Lab staff change the volume range of a pipettor themselves, without tools. First they take off a plastic side cover, which one hand-turned screw holds. That screw is your part.

All depths count inward from the cover's outer face. The cover has a boss there, with an 8.4 mm bore that widens slightly inward, and the boss stands on an aluminium plate at 15 mm. The plate has an M5 thread right through, from 15 to 21 mm. At 21 mm a solid wall closes the hole.

The screw must clamp the cover against the plate, and loosen with about 150 N mm between two fingers. It comes right out each time. The surface is wiped with 70% ethanol, at 5 to 40 °C. 300 a year.

The solid wall at 21 mm sets the length. A thread that ended at 20.8 mm would leave the tip only 0.2 mm. That is too little: the moulded boss can come out 0.15 mm short, and plate and screw can each be 0.1 mm off, 0.35 mm in all, so the tip could meet the wall before the head clamps the cover. The thread therefore ends at 20.3 mm, which leaves 0.7 mm, and at least 0.35 mm at the worst. Above the chamfer, 4.7 mm of full thread still hold in the 6 mm plate.

The head is 19 mm in diameter and 12 mm high. Loosening then takes 150 / 19 = 8 N from each of two fingers, and the rim is to be knurled for wet gloves. Its flat underside presses on the cover round the bore.

An 8 mm shank fills the boss with 0.2 mm all round at its mouth, so the thread meets its hole straight. Between shank and thread a neck of 3.8 mm, thinner than the thread's root, gives the threading tool room to run out.

All of it is round about one axis, so it is turned in one piece. Stainless 303 cuts freely and, passivated, needs no coating that fingers and ethanol would wear off.

The part in FreeCAD (millimetres):

```python
"""Knob."""

import FreeCAD as App
import Part
from FreeCAD import Vector

KNOB_PROFILE = [(0, 12), (8.7, 12), (9.5, 11.2), (9.5, 0.5), (9, 0), (4, 0), (4, -12.5), (1.9, -12.5), (1.9, -14.5), (2.5, -14.5), (2.5, -19.7), (1.9, -20.3), (0, -20.3)]

points = [Vector(x, 0, z) for x, z in KNOB_PROFILE]
profile = Part.Face(Part.makePolygon(points + points[:1]))

result = profile.revolve(Vector(0, 0, 0), Vector(0, 0, 1), 360)
Part.show(result)
```
